This upper tank of a floor scrubber holds at least 55 litres of dirty water and detergent at 0.12 bar below atmosphere; 2,000 are needed a year. Positions are in mm from the floor under the drive axle (x rearward, y right): the lower tank's top is 594 high, sloping up from x −247 to 640 ahead of x −262, the body is 496 wide, the lower tank's rear pillars rise from x 395 and slant back to x 423 at 668 high, and a 66 mm filler cap at x −336 must stay free from above. It opens on left-hand hinges at x −62 and 252 with two M5 screws each at y −212, 10 either side of the hinge's middle, rests on 3 mm thick M5 feet at (−150, 205) and (330, 185), carries a 145 mm blower at (150, 50) on three M6 screws at 128 mm radius, one of them straight to the left, takes 38 mm pipes there and at (351, −12) and (351, −70), and must be cleaned by hand from above.

A large closed shape without a seam, at 2,000 a year, suits rotomoulding. HDPE takes welded pipe sockets and thread bosses. Detergent can crack it under stress, so the grade must be one with high resistance to stress cracking.

Vacuum sets the wall. A flat floor strip, 480 mm between flanks and 8 mm thick, would see 0.012 × 480² / (2 × 8²) = 22 MPa, about where HDPE yields. The wall is therefore 8 mm, and three hollow ribs, 22 mm deep and 330 mm long, cross the floor. The result is to be tested under vacuum.

The blower sits in a pocket 164 mm across at its roof and 28 mm deep. The front has a niche round the filler, and the right flank a recess to lift by.

A 376 x 224 mm opening is routed in the top for cleaning. The 46 mm pipe holes and the holes for the thread bosses are drilled.

The model, in CadQuery:

```python
"""Recovery tank."""

import math
import cadquery as cq

HALF_WIDTH, WIDEST_X, FLANK_R = 248, -20, 7500  # the flanks are one arc in plan
BROW_Y, CROWN = 195, 20  # nose and top are crowned between two 45 degree bevels
BROW = [(-447, 180), (-441, 360), (-407, 539), (-368, 640), (-298, 768), (-200, 857), (-60, 909), (110, 932), (300, 938), (620, 925)]
BELLY_Z, SEAM_Z, SEAM_FRONT_Z, SEAM_GAP = 216, 594, 640, 3
STEP_X = (-262, -247)  # top and foot of the seam's step
COLUMN_X = 423
TANK_BACK = [(COLUMN_X, 833, 40), (353, 998)]  # the room for the rear of the recovery tank
RECOVERY_WALL = 8
EDGE_R, BUILD_UP = 8.5, 1.3  # the powder builds up a little in corners
RECOVERY_SLANT = 35  # the mould opens sideways at this angle from upright, so that the flanks' relief draws
SWOOSH_DEPTH, ISLAND_SINK, ISLAND_Z, ISLAND_DRAFT = 10, 2.5, 410, 0.015  # the island and the groove's floor lean in as they rise
SWOOSH = (  # outer rim, outer foot, inner foot and inner rim of the C-shaped groove in each flank
    [(560, 810), (417, 805), (115, 746), (-93, 646), (-194, 560), (-220, 470), (-192, 388), (-90, 344), (140, 331), (404, 316), (560, 307)],
    [(560, 784), (428, 778), (179, 718), (6, 614), (-80, 542), (-98, 487), (-70, 438), (66, 395), (230, 367), (423, 346), (560, 334)],
    [(560, 765), (431, 755), (301, 720), (196, 661), (126, 596), (102, 535), (125, 476), (200, 427), (300, 399), (443, 381), (560, 373)],
    [(560, 744), (424, 722), (305, 677), (216, 621), (168, 569), (157, 524), (184, 479), (269, 438), (362, 418), (442, 409), (560, 401)],
)
NICHE_X, NICHE_LEAN, NICHE_HALF = -278, 5.5, (104, 115)  # the niche over the filler: back wall, half widths at back and front
GRIP_X, GRIP_H, GRIP_DEPTH, GRIP_R = (124, 272), 26, 40, 5.5
HINGE_X = (-62, 252)
HINGE_Y = -249
HINGE_D = 10
HINGE_PAD = (90, 16)  # length and height of the pads above and below each hinge
HINGE_SCREW_Y, HINGE_FINGER = -212, 20
SEAT_PADS = [(-150, 205), (330, 185)]  # the shut recovery tank rests on rubber feet there
LID_X = (-90, 338)
LID_HALF = 138
LID_R = (134, 70)
LID_RIM = 26
BLOWER_AT, BLOWER_ROOM_D, BLOWER_ROOM_Z = (150, 50), 164, 625  # right of the middle, so that the batteries lift out under it when the tank is open
FLOOR_RIB_X, FLOOR_RIB = (-175, -90, -5), (46, 330, 22)  # hollow ribs across the recovery tank's floor: width, length and depth
PIPE_BOSS = (46, 56)
INLET_AT = (351, -12)
OUTLET_AT = (351, -70)
BLOWER_BOLT_R = 128
BLOWER_BOLT_TURN = 30
BOSSES = {5: (12, 18), 6: (14, 20)}  # thread: hole and countersink of the blind HDPE boss round each insert in a tank
UNDER_TANK = SEAM_Z + SEAM_GAP


def outline(plane, corners, grow=0.0):
    """A closed outline through corners (u, v) or (u, v, radius), grown by an even distance."""
    points = [cq.Vector(c[0], c[1]) for c in corners]
    sense = math.copysign(1, sum(a.cross(b).z for a, b in zip(points, points[1:] + points[:1])))
    bends = []
    for k, point in enumerate(points):
        come, go = (point - points[k - 1]).normalized(), (points[(k + 1) % len(points)] - point).normalized()
        turn = math.atan2(come.cross(go).z, come.dot(go))
        out = cq.Vector(come.y + go.y, -come.x - go.x) * (sense / (1 + come.dot(go)))
        tip = point + out * grow
        radius = (corners[k][2] if len(corners[k]) > 2 else 0) + grow * sense * math.copysign(1, turn)
        if radius < 0.05 or abs(turn) < 1e-4:
            bends.append((tip, None, tip))
            continue
        leg = radius * math.tan(abs(turn) / 2)
        middle = tip + (go - come).normalized() * (radius * (1 / math.cos(turn / 2) - 1))
        bends.append((tip - come * leg, middle, tip + go * leg))
    last = bends[0][0]
    drawn = plane.moveTo(last.x, last.y)
    for start, middle, end in bends:
        if (start - last).Length > 1e-5:
            drawn = drawn.lineTo(start.x, start.y)
        if middle is not None:
            drawn = drawn.threePointArc((middle.x, middle.y), (end.x, end.y))
        last = end
    return drawn.close()


def oblong(u, v, radius=0):
    """The corners of a rectangle that spans the ranges u and v."""
    return [(u[0], v[0], radius), (u[1], v[0], radius), (u[1], v[1], radius), (u[0], v[1], radius)]


def level(z):
    return cq.Workplane("XY", origin=(0, 0, z))


def flank_y(x):
    return HALF_WIDTH - FLANK_R + math.sqrt(FLANK_R**2 - (x - WIDEST_X) ** 2)


def brow_section(y, out):
    """The side outline at y, standing out from the brow line by an even distance."""
    brow, steps = cq.Edge.makeSpline([cq.Vector(x, y, z) for x, z in BROW]), 24
    across = cq.Vector(0, 1, 0)
    points = [brow.positionAt(k / steps) + brow.tangentAt(k / steps).cross(across) * out for k in range(steps + 1)]
    first, last = points[0], points[-1]
    base = [last, cq.Vector(last.x, y, 100), cq.Vector(first.x, y, 100), first]
    top = cq.Edge.makeSpline(points, parameters=list(range(steps + 1)))
    return cq.Wire.assembleEdges([top, *(cq.Edge.makeLine(a, b) for a, b in zip(base, base[1:]))])


def crown(wall):
    reach = HALF_WIDTH + 12
    return cq.Solid.makeLoft([brow_section(y, CROWN * (1 - (y / BROW_Y) ** 2) - wall) for y in (-reach, 0, reach)])


def skin(wall):
    reach = HALF_WIDTH + 8
    left, right = ([(x, side * (flank_y(x) - wall)) for x in (-500, WIDEST_X, 550)] for side in (-1, 1))
    bevels = [brow_section(y, BROW_Y - abs(y) - wall * math.sqrt(2)) for y in (-reach, -150, 150, reach)]
    return (
        level(BELLY_Z - 25)
        .moveTo(*left[0])
        .threePointArc(left[1], left[2])
        .lineTo(*right[2])
        .threePointArc(right[1], right[0])
        .close()
        .extrude(800)
        .intersect(cq.Workplane(obj=crown(wall)))
        .intersect(cq.Workplane(obj=cq.Solid.makeLoft(bevels, True)))
    )


def island_sink(z):
    return ISLAND_SINK + (z - ISLAND_Z) * ISLAND_DRAFT


def swoosh(wall):
    """The relief in the left flank: two ramps and a floor between four rails, and the island that they enclose."""
    steps, rails = 36, []
    for points, depth in zip(SWOOSH, (None, SWOOSH_DEPTH, SWOOSH_DEPTH, 0)):
        curve = cq.Edge.makeSpline([cq.Vector(x, (0 if depth is None else depth + island_sink(z)) - flank_y(x), z) for x, z in points])
        rails.append([curve.positionAt(k / steps) for k in range(steps + 1)])
    rows = []
    for k, row in enumerate(zip(*rails)):
        run = [rail[min(k + 1, steps)] - rail[max(k - 1, 0)] for rail in rails]
        moved = []
        for i, point in enumerate(row):
            normals = [run[i].cross(row[j + 1] - row[j]).normalized() for j in (max(i - 1, 0), min(i, 2))]
            first, second = (n * math.copysign(1, n.y) for n in normals)
            shift = (first + second) * (wall / (1 + first.dot(second)))
            moved.append(point + cq.Vector(shift.x if 0 < k < steps else 0, shift.y, shift.z))
        outer, inner = moved[0] + (moved[0] - moved[1]) * 0.15, moved[3] + (moved[3] - moved[2]) * 0.15
        rows.append([cq.Vector(outer.x, -300, outer.z), outer, moved[1], moved[2], inner, cq.Vector(inner.x, -300, inner.z)])
    edges = [cq.Edge.makeSpline(list(rail), parameters=list(range(steps + 1))) for rail in zip(*rows)]
    sides = [cq.Face.makeRuledSurface(a, b) for a, b in zip(edges, edges[1:] + edges[:1])]
    ends = [cq.Face.makeFromWires(cq.Wire.makePolygon(rows[k], close=True)) for k in (0, -1)]
    groove = cq.Solid.makeSolid(cq.Shell.makeShell(sides + ends)).fix()

    arc = [(x, island_sink(ISLAND_Z - 100) + wall - flank_y(x)) for x in (-100, 200, 555)]
    foot = level(ISLAND_Z - 100).moveTo(*arc[0]).threePointArc(arc[1], arc[2]).lineTo(555, -295).lineTo(-100, -295).close()
    island = cq.Solid.extrudeLinear(foot.val(), [], cq.Vector(0, ISLAND_DRAFT, 1) * 520)
    middle = [((row[2].x + row[3].x) / 2, (row[2].z + row[3].z) / 2) for row in rows]
    inside = cq.Workplane("XZ", origin=(0, -200, 0)).polyline(middle).close().extrude(110)
    return cq.Workplane(obj=island).intersect(inside).union(cq.Workplane(obj=groove))


SEAM = [(-520, SEAM_FRONT_Z), (STEP_X[0], SEAM_FRONT_Z, 16), (STEP_X[1], SEAM_Z, 20), (395, SEAM_Z, 25), (COLUMN_X, 668, 80)]


def rim_radius(wall, outside=EDGE_R):
    """The radius of a rounded edge, outside or inside its wall."""
    return max(outside - wall, outside / 4) + BUILD_UP if wall else outside


def rim(body, tool):
    """The edges that a tool's faces have cut into a body."""
    faces = cq.Compound.makeCompound(tool.faces().vals())
    edges = cq.Compound.makeCompound(tool.edges().vals())

    def is_cut(edge):
        middle = cq.Vertex.makeVertex(*edge.positionAt(0.5).toTuple())
        return middle.distance(faces) < 0.01 < middle.distance(edges)

    return body.edges().filter(is_cut)


def cut_rounded(body, tool, radius):
    """Cuts a tool away, and rounds the edges that the cut has made."""
    return rim(body.cut(tool), tool).fillet(radius)


def hinge_pad(wall):
    """The raised pad above a hinge."""
    face, reach = HINGE_Y + HINGE_D / 2 + 0.5, 36
    (length, height), inward = HINGE_PAD, face + reach
    foot, brow = (rim_radius(wall) - 0.5, 6) if 2 * wall < height else (3.5, 2)  # a thick wall leaves little room inside the pad
    corners = [(length / 2, face, 12), (length / 2 + reach, inward), (-length / 2 - reach, inward), (-length / 2, face, 12)]
    slope = cq.Plane(origin=(0, face, UNDER_TANK + height), xDir=(1, 0, 0), normal=(0, -1, 1))
    over = cq.Workplane(slope).workplane(offset=-wall).rect(400, 400).extrude(200)
    return (
        outline(level(UNDER_TANK + wall), corners, -wall)
        .extrude(80 - wall)
        .faces("<Z")
        .edges("not >Y")
        .fillet(foot)
        .cut(over)
        .faces(">(0,-1,1)")
        .edges()
        .fillet(brow)
    )


def floor_rib(x, wall):
    """The groove that makes a rib in the recovery tank's floor; its ends slope enough for the mould's slant."""
    (width, length, depth), leans = FLOOR_RIB, (math.radians(15), math.radians(RECOVERY_SLANT + 5))

    def plan(rise):
        return [size + 2 * (wall / math.cos(lean) - rise * math.tan(lean)) for size, lean in zip((width, length), leans)]

    return (
        cq.Workplane("XY", origin=(x, 0, UNDER_TANK - 10))
        .rect(*plan(-10))
        .workplane(offset=10 + depth + wall)
        .rect(*plan(depth + wall))
        .loft(ruled=True)
        .edges("not <Z")
        .fillet(10 + wall)
    )


def recovery_tank_body(wall=0):
    relief = swoosh(wall)
    body = skin(wall).cut(relief).cut(relief.mirror("XZ"))

    # niche over the filler
    corners = [(-170, -NICHE_HALF[1] - 4), (0, -NICHE_HALF[0], 6), (0, NICHE_HALF[0], 6), (-170, NICHE_HALF[1] + 4)]
    slope = cq.Vector(math.sin(math.radians(NICHE_LEAN)), 0, math.cos(math.radians(NICHE_LEAN)))
    foot = cq.Vector(NICHE_X, 0, SEAM_FRONT_Z) - slope * 40
    section = outline(cq.Workplane("XY", origin=foot.toTuple()), corners, wall).val()
    niche = cq.Workplane(obj=cq.Solid.extrudeLinear(section, [], slope * 320))
    body = (
        rim(body.cut(niche), niche)
        .filter(lambda edge: edge.positionAt(0.5).z > SEAM_FRONT_Z)
        .fillet(rim_radius(wall, EDGE_R + 1.5))
    )

    # seam and back
    side = [*SEAM, *TANK_BACK, (-520, TANK_BACK[-1][1])]
    room = outline(cq.Workplane("XZ", origin=(0, 300, 0)), side, -SEAM_GAP - wall).extrude(600)
    body = rim(body.intersect(room), room).fillet(rim_radius(wall))

    # room for the blower
    radius = BLOWER_ROOM_D / 2 + wall * math.tan(math.radians(45 - RECOVERY_SLANT / 2))
    lean, top = math.tan(math.radians(RECOVERY_SLANT)), BLOWER_ROOM_Z + wall
    half = [(0, 570), (radius + (top - 570) * lean, 570), (radius, top, 10 + wall), (0, top)]
    blower_room = outline(cq.Workplane("XZ", origin=(*BLOWER_AT, 0)), half).revolve(360, (0, 0, 0), (0, 1, 0))
    body = cut_rounded(body, blower_room, rim_radius(wall))

    # grip
    grip = (
        outline(level(550), oblong(GRIP_X, (HALF_WIDTH - GRIP_DEPTH - 6, 300), 10), wall)
        .extrude(SEAM_Z + GRIP_H + wall - 550)
        .faces(">Z")
        .edges()
        .fillet(5 + wall)
    )
    body = cut_rounded(body, grip, rim_radius(wall, GRIP_R))

    for x in FLOOR_RIB_X:
        body = cut_rounded(body, floor_rib(x, wall), rim_radius(wall))

    pad = hinge_pad(wall)
    for x in HINGE_X:
        body = body.union(pad.translate((x, 0, 0)))
    return body


HINGE_UPPER = [(x + side * HINGE_FINGER / 2, HINGE_SCREW_Y) for x in HINGE_X for side in (-1, 1)]
BLOWER_BOLTS = [
    (BLOWER_AT[0] + BLOWER_BOLT_R * math.cos(math.radians(turn)), BLOWER_AT[1] + BLOWER_BOLT_R * math.sin(math.radians(turn)))
    for turn in (BLOWER_BOLT_TURN, BLOWER_BOLT_TURN + 120, BLOWER_BOLT_TURN + 240)
]


def drills(places, d, z=UNDER_TANK):
    """Drills that go up through the wall from a level."""
    return level(z - 1).pushPoints(places).circle(d / 2).extrude(RECOVERY_WALL + 4)


# A rotomoulded shell with an even wall, and the holes that are drilled through it
tank = recovery_tank_body().cut(recovery_tank_body(RECOVERY_WALL))
for thread, places in ((6, BLOWER_BOLTS), (5, HINGE_UPPER + SEAT_PADS)):
    d, mouth = BOSSES[thread]
    sinks = [cq.Solid.makeCone(mouth / 2, d / 2, (mouth - d) / 2, cq.Vector(x, y, UNDER_TANK)) for x, y in places]
    tank = tank.cut(drills(places, d)).cut(cq.Workplane(obj=cq.Compound.makeCompound(sinks)))
tank = tank.cut(drills([INLET_AT, OUTLET_AT], PIPE_BOSS[0])).cut(drills([BLOWER_AT], PIPE_BOSS[0], BLOWER_ROOM_Z))

# The lid from above: a round nose and a squarer tail
lid = [
    (LID_X[0], -LID_HALF, LID_R[0]),
    (LID_X[1], -LID_HALF, LID_R[1]),
    (LID_X[1], LID_HALF, LID_R[1]),
    (LID_X[0], LID_HALF, LID_R[0]),
]
tank = tank.cut(outline(level(860), lid, -LID_RIM).extrude(140))

result = tank
```
